- Closes either end of a stack of seven battery blocks, 260 across and 5.9 kg each. Two alike per vehicle, 24 a year.
- Datum: the centre; angles anticlockwise from x.
- Four M8 tie rods run at radius 116, at 45, 135, 225 and 315 degrees. At 2 g along the hull the stack pulls them with 810 N in all.
- Insulating discs, 2 thick, lie between the blocks and between each end block and its plate. They carry the weight on the hull's bore, 303 across. The plate itself must not touch the bore.
- Cable bundles about 23 wide pass at radius 140, at 68 and 112 degrees. At 20 degrees a cable lug, 12 wide, passes between radius 133 and 141.
- The rear plate carries three small units, 0.4 kg together, with M4 screws through 5.5 mm ears: at (±61, -62), (-114, 0), (-54, 0), (54, 0) and (114, 0).
- Dry air.

About 200 N at each rod asks little of the plate, so the screws decide its thickness. In 5 mm sheet an M4 x 10 screw grips 4.5 mm of thread through the 5.5 mm ears, without nuts behind, where a battery block lies.

The outline is laser-cut from 5052-H32 and the threads are tapped on a jig. At 296 mm across, the disc stays 3.6 mm clear of the hull's bore and leaves the weight to the insulating discs.

Three notches, each 36 mm wide and open to the rim from radius 131, pass the two bundles and the cable lug. Because they are open, leads can be laid in from the side after the stack is built. The rods pass through 8.4 mm holes, and the middle has a 44 mm hole.

Both plates have all six threads, although only the rear one uses them. That keeps one part for both ends.

CAD program (OpenSCAD, mm):

```openscad
// Rack plate.

$fn = 96;

DIAGONALS = [45, 135, 225, 315];
ROD_R = 116;
RACK_R = 148;
RACK_T = 5;
TERMINAL_ANGLE = 20;
NOTCH_ANGLES = [68, 112, TERMINAL_ANGLE];
NOTCH_W = 36;
NOTCH_R = 131;
// x, y, length
RACK_UNITS = [
    [0, -62, 110],  // Battery manager
    [-84, 0, 48],   // Contactor
    [84, 0, 48],    // Battery fuse
];
EAR = 6;
eps = 0.01;

// A disc of the battery rack, with the tie rods' holes, two cable ways and a notch for the cable lug.
module rack_outline(r, centre_d) {
    difference() {
        circle(r, $fn = 360);
        circle(d = centre_d);
        for (a = DIAGONALS)
            rotate(a) translate([ROD_R, 0]) circle(4.2);
        for (a = NOTCH_ANGLES)
            rotate(a) translate([NOTCH_R, -NOTCH_W / 2])
                offset(r = 6) offset(delta = -6) square(NOTCH_W);
    }
}

RACK_TAPPED = [
    for (u = RACK_UNITS, side = [-1, 1])
        [u[0] + side * (u[2] / 2 + EAR), u[1], 4]
];

difference() {
    linear_extrude(RACK_T) rack_outline(RACK_R, 44);
    for (h = RACK_TAPPED)
        translate([h[0], h[1], -eps])
            cylinder(d = h[2], h = RACK_T + 2 * eps);
}
```
